- Lower cross bar of a fork carriage. Two forks lean on its front face, and their lower hooks catch under it.
- Datum: x from the centre line, y back from the front face, z up from the bar's lower edge.
- Each hook is 100 wide. Its finger starts 17 behind the front face and rises to z = 11; below z = -2 the hook is solid.
- Forks, 122 wide, slide by hand from x = 139 to 289 at their centres.
- Two upright cheeks, 25 thick, outer faces at x = 230, carry the bar from behind, from z = 22 upward. They are cut to suit its back.
- The next bar starts at z = 150.
- Load: each fork pushes back with 13 kN, from 1,000 kg at 540 ahead.
- 200 a year.

The forks push the bar backward between and beyond its two cheeks. The worst place is a fork at x = 139, 78 from the cheek's middle: 13 kN x 78 mm = 1.0 kN m. Flat bar in S355, 40 thick and 90 high, has 77 of full-thickness height above the hook step, which gives about 50 MPa.

The step is milled along the lower rear edge and leaves a lip 16 thick and 13 high. The hook's finger then has 1 behind the lip and 2 under the step, so the fork slides by hand but cannot swing off.

The bar is 710 long. At the widest setting a fork's edge reaches x = 350, so it still bears over its full width.

Sawing and one milled step make the piece; it has no holes.

The part in FreeCAD (millimetres):

```python
"""Lower bar, drawn where it sits on the truck: y runs forward, the front face is at y = 1439 and the lower edge at z = 126."""

import FreeCAD as App
import Part
from FreeCAD import Vector

LENGTH = 2579
FORK_T = 40
FORK_L = 1100
FORK_FACE = LENGTH - FORK_L
FORK_Z = 50
BAR_T = 40
BAR_H = 90
LIP_T = 16
LIP_H = 13
BAR_FACE, BAR_Z = FORK_FACE - FORK_T, FORK_Z + 76
BAR_BACK = BAR_FACE - BAR_T
LOWER_BAR_X = 355


def block(x0, x1, y0, y1, z0, z1):
    return Part.makeBox(x1 - x0, y1 - y0, z1 - z0, Vector(x0, y0, z0))


part = block(-LOWER_BAR_X, LOWER_BAR_X, BAR_BACK, BAR_FACE, BAR_Z, BAR_Z + BAR_H)
part = part.cut(block(-LOWER_BAR_X, LOWER_BAR_X, BAR_BACK, BAR_FACE - LIP_T, BAR_Z, BAR_Z + LIP_H))

result = part
Part.show(result)
```
